Between two belt stages that turn a robot's wrist sits a short upright shaft. It carries a driven pulley and a driving pinion, both below its bearings.

Measure down from the upper bearing's top face. The bearings have a 10 mm bore, with inner rings 13.8 mm across, at 0 to 6 and 21 to 27 mm. A 1 mm shim follows. The aluminium pulley's hub, bore 9.98 mm, lies at 28 to 34.4; the pinion, bore 10 mm, at 34.4 to 59. Both have keyways for a 3 x 3 mm key, and the pinion has a set screw over it. A cover plate closes the space at 64 mm.

At peak the shaft passes 3.1 N m from pulley to pinion, and the pinion's belt pulls sideways with 262 N at 43 mm. The pulley's belt pulls the opposite way with 109 N, at 22 mm. The torque reverses constantly, and the pulley may have no backlash. The shaft goes in from above and must not drop through. Thirty a year.

Reversing torque would soon work a sliding fit loose. The bearings and the pulley therefore share one ground seat, 10.005 mm in diameter. On it the pulley's 9.98 mm bore is a shrink fit, so the key is only a safeguard there. Below the pulley the shaft is 9.98 mm, and the pinion slides on; its set screw takes up the play.

A 13 mm head, 2 mm high, rests on the upper bearing's inner ring. It stops the shaft from dropping through, and takes the push when the pulley is fitted.

One keyseat, 28 mm long, serves pulley and pinion. Its upper end is the weakest section: (262 × 14.7 + 109 × 6.3) N mm / 80 mm³ = 57 MPa in bending, with at most 18 MPa of shear. C45 carries that easily. The shaft is turned from bar, 61 mm long, then milled and ground.

CAD program (OpenSCAD, mm):

```openscad
// Countershaft. It stands along z, which runs upward; the upper bearing's top face, the brief's datum, lies at z = 64.

$fn = 96;

BEARING_W = 6;  // 6900
SHAFT_FIT = 0.005;
LEAD_IN = 0.5;
KEY = [3, 1.8];  // DIN 6885: width, depth in the shaft
COUNTER_BEARINGS_Z = [37, 58];
COUNTER_KEY_Z = [7.5, 35.5];
SECOND_BELT_Z = 13;
WIDE_FACE_W = 15.6;
COUNTER_D = 10;
COUNTER_HUB_Z = SECOND_BELT_Z + WIDE_FACE_W + 1;

tip = SECOND_BELT_Z - 8;
low = COUNTER_HUB_Z + LEAD_IN;
shank = COUNTER_D - 0.02;
seat = COUNTER_D + SHAFT_FIT;
head = COUNTER_BEARINGS_Z[1] + BEARING_W;

// A shaft's round-ended keyseat, on its +x side.
module keyseat(shaft, start, end) {
    width = KEY[0];
    floor_x = shaft / 2 - KEY[1];
    hull()
        for (z = [start + width / 2, end - width / 2])
            translate([floor_x, 0, z])
                rotate([0, 90, 0])
                    cylinder(d = width, h = shaft - floor_x);
}

// Revolves (diameter, z) points about z.
module turned(profile) {
    rotate_extrude()
        polygon([for (p = profile) [p[0] / 2, p[1]]]);
}

difference() {
    turned([
        [0, tip],
        [COUNTER_D - 1, tip],
        [shank, tip + LEAD_IN],
        [shank, low - LEAD_IN],
        [seat, low],
        [seat, head],
        [13, head],
        [13, head + 2],
        [0, head + 2]
    ]);
    keyseat(COUNTER_D, COUNTER_KEY_Z[0], COUNTER_KEY_Z[1]);
}
```
